This skin gives a desk kiosk its human figure and hides the frame; 100 are needed a year. From the desk under the neck axis (x right, y rearward, z up), it drops over a 439 by 273 mm oval base plate and a frame 364 mm wide, up to z 590. A 25 mm neck tube passes through its top, and the head starts at z 751. A 337 by 274 mm screen panel leans back 5 degrees at y -100, z 460. A door needs a 236 by 345 mm opening in a flat back, leaning 5 degrees, at y 124, z 370. Its hinge plate takes nine 4 mm rivets and its lock keeper two countersunk M4 screws. Below it, the mains and network sockets need a 104 by 40 mm opening at z 119. Two M4 screws hold each arm, at z 572 and 163, and four countersunk ones hold the underside, at x ±240, y ±28. In front sit a camera ring with a 30.8 mm pilot (x -117, z 623), two 18 mm sensors (x ±54, z 617), a 36.2 mm fingerprint nose (x 63, z 238) and a place to hold an ID-1 card to its reader (x -56, z 182 to 272). Someone may pull a shoulder at z 626 with 100 N.

A figure 597 mm wide at the shoulders and 436 mm at the chest is hard to form without joints. Rotational moulding in PVC gives it in one hollow piece, 4 mm thick, with tooling that 100 a year can bear. It is moulded shut, then routed and drilled, so the openings don't depend on the mould.

The underside keeps a ledge at each end for fixing, round an opening that clears the base plate by 2.5 mm. The collar ends at z 749, 2 mm below the head. Its 26 mm hole leaves 0.5 mm round the neck tube, which therefore catches a pull at the shoulder: 100 × 626 / 749 = 84 N.

Four lugs remain in the screen window for the panel to lie on. The camera's 31 mm hole has a conical seat that centres the ring. The sensor holes are 18.5 mm and the fingerprint hole 37 mm. The card is held in a scoop up to 5 mm deep.

The model, in build123d:

```python
"""Torso shell."""

import math
from functools import cache
from build123d import *

SIDES = (-1, 1)
X, Y, Z = Vector(1, 0, 0), Vector(0, 1, 0), Vector(0, 0, 1)
DOWN = (Align.CENTER, Align.CENTER, Align.MAX)
WALL = 4
BOND = 0.15
TORSO_ROWS = [  # height, half width, depth in front and behind, fullness in front and behind (2 is an ellipse)
    (2, 264, 148, 144, 2.05, 2.05),  # skirt
    (5, 269, 153, 149, 2.05, 2.05),
    (11, 272, 155, 152, 2.05, 2.05),
    (19, 269, 152, 153, 2.05, 2.05),
    (30, 261, 145, 154, 2.1, 2.15),
    (47, 247, 134, 154, 2.2, 2.3),
    (72, 235, 124, 154, 2.35, 2.5),
    (108, 228, 116, 155, 2.55, 2.75),
    (160, 224, 110, 156, 2.8, 3.05),
    (230, 222, 107, 155, 3.0, 3.4),
    (320, 220, 105, 147, 3.15, 3.5),
    (410, 219, 101, 139, 3.2, 3.5),
    (485, 218, 96, 132, 3.2, 3.5),
    (535, 218, 92, 124, 3.2, 3.5),
    (566, 218, 90, 117, 3.2, 3.5),
    (585, 223, 90, 110, 3.2, 3.4),  # armpit
    (597, 238, 92, 106, 2.95, 3.05),
    (605, 261, 95, 103, 2.6, 2.7),
    (612, 283, 97, 101, 2.35, 2.4),
    (618, 295, 99, 100, 2.2, 2.2),
    (626, 300, 100, 99, 2.15, 2.15),  # shoulder tip
    (634, 296, 99, 98, 2.1, 2.1),
    (643, 279, 96, 95, 2.15, 2.15),
    (656, 251, 92, 91, 2.25, 2.25),
    (671, 217, 86, 85, 2.25, 2.25),
    (687, 172, 71, 71, 2.15, 2.15),
    (700, 127, 57, 57, 2.05, 2.05),
    (709, 86, 47, 47, 2, 2),
    (713, 54, 41, 41, 2, 2),
    (714, 39, 38, 38, 2, 2),  # collar
    (719, 40, 40, 40, 2, 2),
    (727, 44, 44, 44, 2, 2),
    (736, 45, 45, 45, 2, 2),
    (743, 44, 44, 44, 2, 2),
    (747, 41, 41, 41, 2, 2),
    (749, 37, 37, 37, 2, 2),
]
RING_POINTS, RINGS_A_ROW = 40, 3
RIM_Z, COLLAR_TOP = TORSO_ROWS[0][0], TORSO_ROWS[-1][0]
SCREEN_AT, SCREEN_LEAN = (0, -100, 460), 5
BEZEL_W = 305
SURROUND_W, SURROUND_FOOT, SURROUND_R = 337, -135, 4.2  # the screen panel, bonded in, since the mould can't give its crisp edges
SURROUND_PEAK, SURROUND_BROW, SURROUND_BROW_W, SURROUND_BROW_R = 139, 130, 270, 80  # the chest overhangs it between two peaks
SURROUND_T = 30
SURROUND_STEP = 105
SURROUND_SEATS, SEAT_L, SEAT_REACH = ((-90, 22.5), (90, 16.5)), 11, 5  # height on the screen and depth of the lugs that it lies on
BULGE_AT, BULGE_LEAN = (0, -116, 238), 3
BULGE_W, BULGE_H, BULGE_R = 284, 124, 14
BULGE_FLANK = [(0, 0), (5, 0.03), (10, 0.14), (15, 0.38), (20, 0.68), (25, 0.9), (30, 1.01), (35, 1.1)]  # spread, share of the fall to the trunk
POCKET_H, POCKET_SLOPE, POCKET_R = 86, 45, 6
CARD_X, CARD_TOP_W, CARD_FOOT_W, CARD_EDGE_DEPTH, CARD_DEPTH = -56, 82, 117, 2, 5  # takes an ISO 7810 ID-1 card
FINGER_X, FINGER_TOP_W, FINGER_FOOT_W, FINGER_LEAN, FINGER_DEPTH = 63, 57, 79, 6, 5.5
FINGER_HOLE_D = 37
CAMERA_X, CAMERA_Z, CAMERA_HOLE_D = -117, 623, 33
CAMERA_RING_Y = -95.5
CAMERA_RING_TURN = 7
CAMERA_SEAT_DEPTH = 5
CAMERA_PILOT_HOLE = 31
DRILL_POINT = math.tan(math.radians(31))  # the ring seats on the cone that a 118 degree drill leaves
SENSOR_X = 54
SENSOR_Y = -98
SENSOR_Z = 617
SENSOR_HOLE_D = 18.5
BACK_AT, BACK_LEAN, HEEL_Y = (0, 124, 370), 5, 148.5  # flats of the back
DOORWAY_W, DOORWAY_H, DOORWAY_R = 236, 345, 16
PORT_W, PORT_H, PORT_R, PORT_DROP = 104, 40, 9, 252
FLOOR_A, FLOOR_B, FLOOR_END_R, LEDGE_X, LEDGE_R = 255, 139, 98, 222, 12  # oval opening in the underside, with a ledge at each end
ROD_HOLE_D = 26
ARM_SCREW_ZS, ARM_SCREW_HOLE = (570, 160), 6.5


def frame(origin, z_dir, x_dir=X):
    return Plane(origin, x_dir, z_dir)


def leaning(angle):
    """The normal of a front face that leans back."""
    return (-Y).rotate(Axis.X, -angle)


SCREEN = frame(SCREEN_AT, leaning(SCREEN_LEAN))
BULGE = frame(BULGE_AT, leaning(BULGE_LEAN))
FINGER = frame(BULGE.from_local_coords((FINGER_X, 0, -FINGER_DEPTH)), leaning(BULGE_LEAN + FINGER_LEAN))
CAMERA_RING = frame((CAMERA_X, CAMERA_RING_Y, CAMERA_Z), (-Y).rotate(Axis.Z, -CAMERA_RING_TURN), Z)
BACK = frame(BACK_AT, Y.rotate(Axis.X, BACK_LEAN), -X)
CLEAR = {3: 3.4, 4: 4.5, 5: 5.5, 8: 9}
COUNTERSINK_D = 9
MILL_R = 4.2
LEDGE_SCREW_X = 240
TAB_SCREW_Y = 28
LEDGE_SCREWS = [frame((s * LEDGE_SCREW_X, t * TAB_SCREW_Y, RIM_Z), -Z) for s in SIDES for t in SIDES]
JAMB_SCREW = 8
DOUBLER_RIVETS = [(146, v) for v in (-148, -72, -5, 62, 137)] + [(u, s * 189) for s in SIDES for u in (88, 128)]
RIVET_HOLE = 4.1
KEEPER_SCREW_VS = (-14, 20)
KEEPER = frame(BACK.from_local_coords((-DOORWAY_W / 2, 0, -WALL)), BACK.z_dir)
RIVETS = [frame(BACK.from_local_coords(spot), BACK.z_dir) for spot in DOUBLER_RIVETS]
KEEPER_SCREWS = [frame(KEEPER.from_local_coords((JAMB_SCREW, v, WALL)), BACK.z_dir) for v in KEEPER_SCREW_VS]


def both_sides(right):
    """A symmetric outline from its right half, listed upward."""
    return right + [(-x, y) for x, y in right[::-1]]


def oval_point(turn, a, b, fullness):
    c, s = math.cos(turn), math.sin(turn)
    r = (abs(c) ** fullness + abs(s) ** fullness) ** (-1 / fullness)
    return a * r * c, b * r * s


def loop(points):
    """A smooth closed wire through points."""
    slope = ((points[1] - points[-1]) * 8 - points[2] + points[-2]) / 12
    return Wire([Edge.make_spline([*points, points[0]], [slope, slope], parameters=list(range(len(points) + 1)), scale=False)])


def sunk(rings, inset, axis, flat_foot=True):
    """Rings of points moved square to their skin by inset; the end rings stay flat across the axis."""
    last, out = len(rings) - 1, []
    for i, ring in enumerate(rings):
        normals = [(ring[(k + 1) % len(ring)] - ring[k - 1]).cross(rings[min(i + 1, last)][k] - rings[max(i - 1, 0)][k]).normalized() for k in range(len(ring))]
        if i == last or (i == 0 and flat_foot):
            cap = axis if i else -axis
            normals = [(n + cap) / (1 + n.dot(cap)) for n in normals]
        out.append([point - n * inset for point, n in zip(ring, normals)])
    return out


@cache
def torso_sections():
    """The rows, faired by a cubic B-spline."""
    rows = [[2 * a - b for a, b in zip(*TORSO_ROWS[:2])], *TORSO_ROWS, [2 * b - a for a, b in zip(*TORSO_ROWS[-2:])]]
    steps = [k / RINGS_A_ROW for k in range(RINGS_A_ROW)]
    weights = [((1 - t) ** 3, 3 * t**3 - 6 * t * t + 4, -3 * t**3 + 3 * t * t + 3 * t + 1, t**3) for t in steps]
    return [[sum(w * v for w, v in zip(mix, column)) / 6 for column in zip(*rows[i : i + 4])] for i in range(len(rows) - 3) for mix in weights] + [TORSO_ROWS[-1]]


@cache
def trunk(inset=0):
    """Skirt, waist, chest, shoulders and collar as one body; with an inset, the room inside."""
    turns = [math.tau * (k / RING_POINTS + 0.25) for k in range(RING_POINTS)]
    rings = [
        [Vector(*oval_point(t, half, *((back, n_back) if math.sin(t) > 0 else (front, n_front))), z) for t in turns]
        for z, half, front, back, n_front, n_back in torso_sections()
    ]
    return Solid.make_loft([loop(ring) for ring in sunk(rings, inset, Z)])


def on_chest(plane, u, v):
    """The point of the trunk's front that lies behind (u, v) of a plane."""
    point, rows = plane.from_local_coords((u, v)), torso_sections()
    for _ in range(3):
        low, high = next(pair for pair in zip(rows, rows[1:]) if pair[1][0] > point.Z)
        _, half, front, _, fullness, _ = (a + (b - a) * (point.Z - low[0]) / (high[0] - low[0]) for a, b in zip(low, high))
        y = -front * (1 - abs(point.X / half) ** fullness) ** (1 / fullness)
        point += plane.z_dir * ((y - point.Y) / plane.z_dir.Y)
    return point


def reader_bulge(inset):
    """A flat cushion whose flanks blend into the belly."""
    a, b = BULGE_W / 2 - BULGE_R, BULGE_H / 2 - BULGE_R
    quarter = [(a, b * f, 0) for f in (0.18, 0.5, 0.76, 0.93)] + [(a, b, t) for t in (8, 32, 58, 82)] + [(a * f, b, 90) for f in (0.97, 0.9, 0.79, 0.62, 0.4, 0.14)]
    half = quarter + [(-u, v, 180 - t) for u, v, t in quarter[::-1]]
    spokes = [(Vector(s * u, s * v), X.rotate(Axis.Z, t) * s) for s in SIDES for u, v, t in half]
    rings = []
    for spread, fall in BULGE_FLANK[::-1]:
        plan = [centre + way * (BULGE_R + spread) for centre, way in spokes]
        rings.append([BULGE.from_local_coords(p) * (1 - fall) + on_chest(BULGE, p.X, p.Y) * fall for p in plan])
    rings = sunk(rings, inset, BULGE.z_dir, flat_foot=False)
    wires = [loop(ring) for ring in rings]
    root = loop([Vector(p.X, -40, p.Z) for p in rings[0]])
    return Solid(Shell([Face(root), *Shell.make_loft([root, wires[0]]).faces(), *Shell.make_loft(wires).faces(), Face(wires[-1])])).fix()


def pocket_walls(x, top_w, foot_w, inset):
    """The sloping walls of a trapezoid recess in the bulge."""
    slope = math.radians(POCKET_SLOPE)
    with BuildPart() as part:
        for depth in (inset - 3, inset + 12):
            grow = inset / math.cos(slope) - depth * math.tan(slope)
            with BuildSketch(BULGE.offset(-depth)):
                Polygon((x - foot_w / 2, -POCKET_H / 2), (x + foot_w / 2, -POCKET_H / 2), (x + top_w / 2, POCKET_H / 2), (x - top_w / 2, POCKET_H / 2), align=None)
                offset(amount=grow, kind=Kind.INTERSECTION)
                fillet(vertices(), 3.5 + inset * 0.75)
        loft(ruled=True)
    return part.part


def floor_edges(pocket):
    return pocket.faces().sort_by(SortBy.AREA)[-2:].sort_by(Axis.Y)[-1].edges()


def card_pocket(inset):
    """A shallow scoop that the card is held in."""
    half = POCKET_H / 2 + 6
    with BuildPart() as part:
        with BuildSketch(frame(BULGE.origin, X, BULGE.y_dir)):
            with BuildLine():
                floor = ThreePointArc((-half, -CARD_EDGE_DEPTH - inset), (0, -CARD_DEPTH - inset), (half, -CARD_EDGE_DEPTH - inset))
                Polyline(floor @ 1, (half, WALL), (-half, WALL), floor @ 0)
            make_face()
        extrude(amount=BULGE_W, both=True)
        add(pocket_walls(CARD_X, CARD_TOP_W, CARD_FOOT_W, inset), mode=Mode.INTERSECT)
        fillet(floor_edges(part), POCKET_R + inset)
    return part.part


def finger_pocket(inset):
    """A recess whose floor leans back under the fingertip."""
    with BuildPart() as part:
        add(pocket_walls(FINGER_X, FINGER_TOP_W, FINGER_FOOT_W, inset))
        split(bisect_by=FINGER.offset(-inset), keep=Keep.TOP)
        fillet(floor_edges(part), POCKET_R + inset)
    return part.part


@cache
def torso_body(inset=0):
    """The torso before it is cut open; with an inset, the room inside."""
    with BuildPart() as part:
        add(trunk(inset))
        split(bisect_by=BACK.offset(-inset), keep=Keep.BOTTOM)
        split(bisect_by=Plane.XZ.offset(inset - HEEL_Y))
        add(reader_bulge(inset))
        add([card_pocket(inset), finger_pocket(inset)], mode=Mode.SUBTRACT)
    return part.part


def floor_oval(inset=0):
    """The oval of four arcs, cut off at both ends, that the base plate fills."""
    a, b, r = FLOOR_A - inset, FLOOR_B - inset, FLOOR_END_R - inset
    big = ((a - r) ** 2 + b * b - r * r) / (2 * (b - r))
    x, y = (a - r) * big / (big - r), (big - b) * r / (big - r)
    with BuildSketch(mode=Mode.PRIVATE) as oval:
        with BuildLine():
            for s in SIDES:
                ThreePointArc((s * x, -y), (s * a, 0), (s * x, y))
                ThreePointArc((-x, s * y), (0, s * b), (x, s * y))
        make_face()
        Rectangle(2 * (LEDGE_X - inset), 2 * FLOOR_A, mode=Mode.INTERSECT)
        fillet([v for v in vertices() if abs(v.X) > x + 1], LEDGE_R - inset)
    return oval.sketch


def surround_outline(grow=0):
    right = [(SURROUND_W / 2, SURROUND_FOOT), (SURROUND_W / 2, SURROUND_PEAK), (SURROUND_BROW_W / 2, SURROUND_BROW)]
    with BuildSketch(mode=Mode.PRIVATE) as outline:
        Polygon(*both_sides(right), align=None)
        fillet([v for v in vertices() if abs(v.X) > BEZEL_W / 2], SURROUND_R)
        fillet([v for v in vertices() if abs(v.X) < BEZEL_W / 2], SURROUND_BROW_R)
        if grow:
            offset(amount=grow)
    return outline.sketch


def screen_window():
    """The surround's outline, less two lugs on each side."""
    edge = SURROUND_W / 2 + BOND
    with BuildSketch(mode=Mode.PRIVATE) as window:
        add(surround_outline(BOND))
        with Locations(*[(s * edge, v) for s in SIDES for v, _ in SURROUND_SEATS]):
            Rectangle(2 * SEAT_REACH, SEAT_L, mode=Mode.SUBTRACT)
        fillet([v for v in vertices() if abs(v.X) > SURROUND_W / 2 and abs(v.Y) < SURROUND_STEP], MILL_R)
    return window.sketch


def seat_rooms(play):
    """What lies behind the face of each lug."""
    with BuildPart(mode=Mode.PRIVATE) as rooms:
        with Locations(*[(0, v, -depth) for v, depth in SURROUND_SEATS]):
            Box(2 * SURROUND_W, SEAT_L + 2 * (MILL_R + play), 2 * SURROUND_T, align=DOWN)
    return rooms.part


def back_openings():
    """Doorway and port opening."""
    with BuildSketch(mode=Mode.PRIVATE) as openings:
        RectangleRounded(DOORWAY_W, DOORWAY_H, DOORWAY_R)
        with Locations((0, -PORT_DROP)):
            RectangleRounded(PORT_W, PORT_H, PORT_R)
    return openings.sketch


def on_flank(height):
    """The plane that touches the trunk's right flank at the section nearest to a height."""
    rows = torso_sections()
    below, (z, half, *_), above = min(zip(rows, rows[1:], rows[2:]), key=lambda three: abs(three[1][0] - height))
    return frame((half, 0, z), (above[0] - below[0], 0, below[1] - above[1]), Y)


def left_of(plane):
    origin, z_dir, x_dir = (Vector(-v.X, v.Y, v.Z) for v in (plane.origin, plane.z_dir, -plane.x_dir))
    return frame(origin, z_dir, x_dir)


ARM_SCREWS = [on_flank(z) for z in ARM_SCREW_ZS]
TORSO_SCREWS = LEDGE_SCREWS + KEEPER_SCREWS
TORSO_HOLES = [  # mouth, diameter
    (FINGER, FINGER_HOLE_D),
    (CAMERA_RING, CAMERA_PILOT_HOLE),
    *[(frame((s * SENSOR_X, SENSOR_Y, SENSOR_Z), -Y), SENSOR_HOLE_D) for s in SIDES],
    (Plane.XY.offset(COLLAR_TOP), ROD_HOLE_D),
    *[(mouth, ARM_SCREW_HOLE) for screw in ARM_SCREWS for mouth in (left_of(screw), screw)],
    *[(mouth, RIVET_HOLE) for mouth in RIVETS],
]


def countersunk_hole():
    """Through a shell's wall, for an M4 screw whose head ends at the origin."""
    bore, rim = CLEAR[4] / 2, COUNTERSINK_D / 2
    with BuildPart(mode=Mode.PRIVATE) as room:
        with BuildSketch(Plane.XZ):
            Polygon((0, -2 * WALL), (bore, -2 * WALL), (bore, bore - rim), (rim + 2, 2), (0, 2), align=None)
        revolve(axis=Axis.Z)
    return room.part


def camera_seat():
    r = CAMERA_HOLE_D / 2
    with BuildPart(mode=Mode.PRIVATE) as room:
        with BuildSketch(Plane.XZ):
            Polygon((0, -CAMERA_SEAT_DEPTH - r * DRILL_POINT), (r, -CAMERA_SEAT_DEPTH), (r, 0), (0, 0), align=None)
        revolve(axis=Axis.Z)
    return room.part


with BuildPart() as window:
    extrude(surround_outline(BOND), amount=60, both=True)
    add(seat_rooms(BOND), mode=Mode.SUBTRACT)
    extrude(screen_window(), amount=60, both=True)
with BuildPart() as openings:
    extrude(floor_oval(), amount=RIM_Z + 2 * WALL, dir=Z)
    add(SCREEN * window.part)
    extrude(BACK * back_openings(), amount=60, both=True)
    for mouth, d in TORSO_HOLES:
        with Locations(mouth):
            Cylinder(d / 2, 6 * WALL)
    add(CAMERA_RING * camera_seat())
    with Locations(*TORSO_SCREWS):
        add(countersunk_hole())
with BuildPart() as part:
    add(torso_body())
    add(torso_body(WALL), mode=Mode.SUBTRACT)
    add(openings.part, mode=Mode.SUBTRACT)

result = part.part
```
